- Carries a processor cooler's pipes, fins and fan, and presses them on the processor.
- Datum: socket centre; x across the air, y along it; z = 0 on the contact plate's top.
- Contact plate: copper, 44 x 79 x 1.8 mm, soldered underneath. It needs centring, and its lower face must touch first.
- Five pipes, flattened to 7.7 x 3 mm, tops at z = 2.2, at x = 0, ±8, ±16. They rise on a 15 mm radius from y = ±12.5 (centre) and ±35 (next two). The outer two turn out 33° from y = ±6.75 on the same radius, and rise from (±18.4, ±14.9). All five grow to 6 mm round by 36° into the rise.
- Cover: copper, 58 x 25 x 0.6 mm, soldered to pipe tops and plate.
- Fan's underside: z = 3.2.
- Sprung 5 mm screws at (±27, ±45), up to 80 N each.
- M3 x 5 screws at (±33.5, ±8.6), through 0.8 mm feet; no tips below.
- Mass: at most 60 g.
- 20,000 a year.

The mass limit rules out copper, which would weigh about 150 g here. Aluminium 6063 comes to about 45 g and can be extruded with two rails underneath. The profile is sawn, milled from both sides and nickel plated for the solder.

The plate is 73 x 109 x 3 mm, so its top lies 0.2 mm under the fan. The rails stand 44.2 mm apart and centre the contact plate. At 1.3 mm high they end 0.5 mm above its lower face, and they give the M3 screws 4.3 mm of metal, which hides their 4.2 mm of thread.

Five slots, 8.3 mm wide, merge into one window. Each runs 14 mm past the start of its pipe's bend, because the pipe leaves the plate's top only after about 13 mm. A recess 0.8 mm deep brings the cover's seat level with the pipes' tops.

Beside the ends of the outer slots an 8.3 mm strip remains on each side. Two screws at 80 N, 21.6 mm away, stress the strips to about 68 MPa, which 6063-T6 carries easily.

The model, in CadQuery:

```python
"""Base plate. Here z = 0 is its top face, 3 mm above the brief's datum."""

from math import cos, radians, sin, tan
import cadquery as cq

PLATE_W, PLATE_L, PLATE_T, PLATE_R = 73, 109, 3, 0.8
RAIL_L, RAIL_H, RAIL_GAP = 79, 1.3, 44.2  # the rails centre the contact plate, and solder fills the gaps
SOCKET_X, SOCKET_Y, SOCKET_HOLE = 54, 90, 5.5  # AM4/AM5 backplate posts
SLOT_W, SLOT_RUN, SLOT_R = 8.3, 14, 3.5  # each slot runs on past the start of its pipe's bend
TONGUE_R = 1  # where the slots merge into one window under the fan
GROOVE_H = 0.8
COVER_W = 58
COVER_L = 25
COVER_R = 3.5
COVER_PLAY = 0.3
PIPE_PITCH = 8
PIPE_BEND = 15
NEAR_LEG, FAR_LEG = 27.5, 50  # from the middle of the fan
SPLAY = 33  # the outer pipes turn outward before they rise
SPLAY_Y = PIPE_BEND * (sin(radians(SPLAY)) + cos(radians(SPLAY)))
FOOT_X, FOOT_Y = 33.5, 8.6
FOOT_SCREW_D = 3
SOCKET_HOLES = [(x * SOCKET_X / 2, y * SOCKET_Y / 2) for y in (-1, 1) for x in (-1, 1)]
FOOT_HOLES = [(x * FOOT_X, y * FOOT_Y) for y in (-1, 1) for x in (-1, 1)]
KNEE = cq.Vector(2 * PIPE_PITCH, NEAR_LEG - SPLAY_Y + PIPE_BEND * tan(radians(SPLAY / 2)))
SPLAY_WAY = cq.Vector(sin(radians(SPLAY)), cos(radians(SPLAY)))
RISE = KNEE + SPLAY_WAY * (PIPE_BEND * tan(radians(SPLAY / 2)))
SLOT_END = RISE + SPLAY_WAY * SLOT_RUN


def window_corners():
    """Five slots side by side merge into one window: its corners as (x, y, radius), anticlockwise."""
    half = SLOT_W / 2
    side = cq.Vector(SPLAY_WAY.y, -SPLAY_WAY.x) * half
    near, far = NEAR_LEG - PIPE_BEND + SLOT_RUN, FAR_LEG - PIPE_BEND + SLOT_RUN
    inner, outer, corner = PIPE_PITCH - half, PIPE_PITCH + half, half * tan(radians(SPLAY / 2))
    fork = KNEE.y + corner + (SLOT_W - PIPE_PITCH) / tan(radians(SPLAY))
    quarter = [(KNEE.x + half, KNEE.y - corner, PIPE_BEND - half), *[(p.x, p.y, SLOT_R) for p in (SLOT_END + side, SLOT_END - side)],
               (outer, fork, TONGUE_R), (outer, far, SLOT_R), (inner, far, SLOT_R), (inner, near, TONGUE_R)]
    end = quarter + [(-x, y, r) for x, y, r in quarter[::-1]]
    return end + [(-x, -y, r) for x, y, r in end]


plate = cq.Workplane("XY").rect(PLATE_W, PLATE_L).extrude(-PLATE_T).edges("|Z").fillet(PLATE_R)

# rails on both sides of the contact plate
rails = (
    cq.Workplane("XY", origin=(0, 0, -PLATE_T))
    .rarray((PLATE_W + RAIL_GAP) / 2, 1, 2, 1)
    .rect((PLATE_W - RAIL_GAP) / 2, RAIL_L)
    .extrude(-RAIL_H)
)

window = cq.Workplane("XY").polyline([(x, y) for x, y, _ in window_corners()]).close().extrude(-PLATE_T - RAIL_H)
for x, y, r in window_corners():
    window = window.edges(cq.selectors.NearestToPointSelector((x, y, -(PLATE_T + RAIL_H) / 2))).fillet(r)

# recess of the pipe cover, level with the pipes' tops
recess = (
    cq.Workplane("XY")
    .rect(COVER_W + 2 * COVER_PLAY, COVER_L + 2 * COVER_PLAY)
    .extrude(-GROOVE_H)
    .edges("|Z")
    .fillet(COVER_R)
)

plate = plate.union(rails).cut(window).cut(recess)
plate = plate.copyWorkplane(cq.Workplane("XY")).pushPoints(SOCKET_HOLES).hole(SOCKET_HOLE)
plate = plate.copyWorkplane(cq.Workplane("XY")).pushPoints(FOOT_HOLES).hole(FOOT_SCREW_D)  # tapped M3

result = plate
```
